Design the centre piece of a robot hand's two-axis wrist, which joins a forearm fork to a hand fork at right angles; 40 are needed a year. From the point where the axes meet, each fork's two bush flanges stand 11 mm out, and the piece must float between them by 0.1 to 0.2 mm in all. Four steel trunnions of 5.99 mm enter along the axes. Their shoulders end 8.3 mm from the centre, with a 0.3 mm chamfer, and an M4 thread runs 6 mm further in. A jolt puts about 400 N across one trunnion. The hand swings 60° and 54° about one axis, 17° and 40° about the other, and a rib on the hand lands on a flat top face 5 mm above the axes as the end stop. It works indoors, in the dry.

Four trunnions must stay square to each other and carry 400 N, so I mill one solid cross from 6061. I hard anodise it with the bores and threads masked, because its end faces rub on bronze flanges.

It measures 21.85 mm across each pair of arms. Between flanges 22 mm apart that leaves 0.15 mm of float.

The stop face 5 mm above the axes sets the thickness at 10 mm. I make the arms 10 mm wide too, which leaves 2 mm round each 6 mm pilot bore. The inner corners have a radius of 2.6 mm.

Each pilot is 2.6 mm deep, so the trunnion's shoulder seats on its floor and the side load bears on the bore, not on the thread: the shoulder's chamfer leaves 2.32 mm of contact, and 400 / (6 × 2.32) = 29 MPa on average. But the load acts in the middle of the bush, 13.5 mm from the centre and 3.74 mm beyond the middle of that contact, so it also tilts the trunnion. If the bore alone resists, that adds 6 × 400 × 3.74 / (6 × 2.32²) = 278 MPa at its mouth, about 305 MPa in all. Even in temper T6, which the 6061 must have, it yields at about 275 MPa, so the bore must not take the tilt alone. The trunnions must be screwed home with 1 N m. The thread then pulls the shoulder onto its seat with about 1250 N, which at the seat's rim, 2.7 mm from the axis, can hold up to 3400 N mm; the tilt about the seat is 400 × 5.2 = 2080 N mm.

The M4 holes run right through and cross. The screws end 2.3 mm from the centre, just outside the 2 mm radius of the crossing pair, so all four can be tightened home.

The model, in build123d:

```python
"""Wrist cross."""

import math
from build123d import *

FORK_INNER = 12
CHEEK = 4
TRUNNION_D = 6
WRIST_FLANGE = (10, 1)
WRIST_FLOAT = 0.15
CROSS_ARM, CROSS_HALF = 10, FORK_INNER - WRIST_FLANGE[1] - WRIST_FLOAT / 2
TRUNNION_SHOULDER = 8
TRUNNION_GAP = 0.3
CROSS_PILOT = CROSS_HALF + TRUNNION_SHOULDER - FORK_INNER - CHEEK - TRUNNION_GAP
UP = (Align.CENTER, Align.CENTER, Align.MIN)


def belt(circles):
    """The outline that runs anticlockwise round circles (u, v, radius)."""
    ways = [math.atan2(b[1] - a[1], b[0] - a[0]) - math.asin((b[2] - a[2]) / math.dist(a[:2], b[:2])) for a, b in zip(circles, circles[1:] + circles[:1])]
    arcs = []
    for (u, v, r), before, after in zip(circles, ways[-1:] + ways, ways):
        sweep = (after - before) % math.tau if r >= 0 else -((before - after) % math.tau)
        arcs.append([(u + r * math.sin(before + sweep * k / 2), v - r * math.cos(before + sweep * k / 2)) for k in range(3)])
    with BuildSketch() as sketch:
        with BuildLine():
            for arc, following in zip(arcs, arcs[1:] + arcs[:1]):
                if math.dist(arc[0], arc[1]) > 1e-6:
                    ThreePointArc(*arc)
                Line(arc[2], following[0])
        make_face()
    return sketch.sketch


ARMS = [Rot(0, hand * 90, 0) for hand in (-1, 1)] + [Rot(-hand * 90, 0, 0) for hand in (-1, 1)]  # of the cross, z outward: pitch, pitch, yaw, yaw

arm = CROSS_ARM / 2
quarter = [(CROSS_HALF, arm, 0), (arm + 2.6, arm + 2.6, -2.6), (arm, CROSS_HALF, 0)]
with BuildPart() as part:
    extrude(belt([(u * a, v * b, r) for u, v in ((1, 1), (-1, 1), (-1, -1), (1, -1)) for a, b, r in quarter[::u * v]]), amount=arm, both=True)
    with Locations([p * Pos(0, 0, CROSS_HALF - CROSS_PILOT) for p in ARMS]):
        Cylinder(TRUNNION_D / 2, CROSS_PILOT, align=UP, mode=Mode.SUBTRACT)
    for place in ARMS[::2]:
        with Locations(place):
            Hole(4 / 2)

result = part.part
```
